Halfway up a robot vacuum, this part ties lower and upper frame posts together and carries covers and a lidar; 4,000 a year, indoors. Measured x rearward from the drive axle and y from the centre, the posts above and below share M4 screws at x -18 and 20, y ±141, which carry a 320 N lift; a bulkhead screws on from above at x 70, y ±153, the base cover at x 18 and 66, y ±195 and x 201, y ±72, and the rear panel needs 4 mm locating pins at x 176, y -14 and 42, and x 64, y ±175. A 0.2 kg lidar hangs below on M3 screws at x -170 and -130, y 0, with its plug at x -150, y 20; a 37 mm hose crosses at x 110, y 67, leaning 30 degrees sideways, cables need 16 mm at x 43, y 164 and 22 mm at x 150, y 35, and the covers leave x -215 to 214, and y ±209 narrowing to ±165 behind x 95.

All neighbours meet this part in one plane, so it stays a flat plate: 2 mm DC01, laser cut and painted, without a bend.

The lift load decides little here. The posts' flanges lie face to face on either side of the plate and share screws, so the 320 N passes straight through and doesn't bend it.

Cover and bulkhead screws come from above with no access below, so their eight holes are 5.4 mm for clinch nuts. Four 4 mm holes take pressed pins for the rear panel. The post screws pass through 5 mm holes.

The leaning hose is 37/cos 30° = 43 mm long where it crosses the sheet. Its opening is therefore a slot, 42 wide and 52 long across the robot. Behind x 88 the outline steps in to y ±158, clear of the narrower covers, and large corner radii follow their rounded shape.

The model, in build123d:

```python
"""Shelf."""

from math import radians, sin, tan
from build123d import *

WING_HOLE = (175, 305)
T2 = 2
NUT4 = 5.4
STUD4 = 4
CLEAR4 = 5


def pairs(*spots):
    """Each spot on the left and on the right."""
    return [(x, s * y, *rest) for x, y, *rest in spots for s in (-1, 1)]


SHELF_Z = 282
SHELF_SCREWS = pairs((-18, 141), (20, 141))
BULKHEAD_SCREWS = pairs((70, 153))
COVER_SCREWS = pairs((18, 195), (66, 195), (201, 72))
STAYS, STAY_REACH = [(192, -14), (192, 42), *pairs((80, WING_HOLE[0]))], 16  # two under the rear panel's middle, and one at each wing
STAY_PINS = [(x - STAY_REACH, y) for x, y in STAYS]
LIDAR_X = -150
LIDAR_SCREWS, LIDAR_PLUG = [(LIDAR_X - 20, 0), (LIDAR_X + 20, 0)], (LIDAR_X, 20)
HOSE_X = 110
HOSE_D = 37
MIDDLE_WAY = 16
LARGE_WAY = 22
FRONT_WAY = (43, 164)
REAR_WAY = (150, 35)
CUT = Mode.SUBTRACT


def level(z):
    return Plane.XY.offset(z)


def both(points):
    """The points and their mirror images, in order round an outline."""
    return [*points, *((x, -y, *r) for x, y, *r in reversed(points) if y)]


def outline(plane, points, radius=0):
    """A polygon with round corners; a third number at a corner is that corner's own radius."""
    if sum(a[0] * b[1] - a[1] * b[0] for a, b in zip(points, [*points[1:], points[0]])) < 0:
        points = points[::-1]
    spots, corners = [Vector(*p[:2]) for p in points], []
    for k, (spot, point) in enumerate(zip(spots, points)):
        r = point[2] if len(point) > 2 else radius
        back, on = (spots[k - 1] - spot).normalized(), (spots[(k + 1) % len(spots)] - spot).normalized()
        half = abs(radians(back.get_angle(on))) / 2
        corners.append([spot + back * r / tan(half), spot + (back + on).normalized() * (r / sin(half) - r), spot + on * r / tan(half)] if r else [spot])
    with BuildSketch(plane) as sketch:
        with BuildLine():
            for k, corner in enumerate(corners):
                Line(corners[k - 1][-1], corner[0])
                if len(corner) > 1:
                    ThreePointArc(*corner)
        make_face()
    return sketch.sketch


def discs(plane, spots, d, bore=0):
    with BuildSketch(plane) as sketch:
        with Locations(*spots):
            Circle(d / 2)
            if bore:
                Circle(bore / 2, mode=CUT)
    return sketch.sketch


def slot(plane, a, b, width):
    with BuildSketch(plane) as sketch:
        SlotCenterPoint(((a[0] + b[0]) / 2, (a[1] + b[1]) / 2), a, width)
    return sketch.sketch


def holes(plane, spots, d, depth):
    extrude(discs(plane, spots, d), depth, mode=CUT)


top = level(SHELF_Z)
with BuildPart() as part:
    extrude(outline(top, both([(-208, 70, 60), (-186, 194, 75), (88, 205, 5), (88, 158, 5), (192, 158, 55), (211, 70, 60)])), T2)
    holes(top, [*COVER_SCREWS, *BULKHEAD_SCREWS], NUT4, T2)
    holes(top, STAY_PINS, STUD4, T2)
    holes(top, SHELF_SCREWS, CLEAR4, T2)
    holes(top, LIDAR_SCREWS, 3.4, T2)
    holes(top, [LIDAR_PLUG], 14, T2)
    holes(top, [FRONT_WAY], MIDDLE_WAY, T2)
    holes(top, [REAR_WAY], LARGE_WAY, T2)
    extrude(slot(top, (HOSE_X, 62), (HOSE_X, 72), HOSE_D + 5), T2, mode=CUT)

result = part.part
```
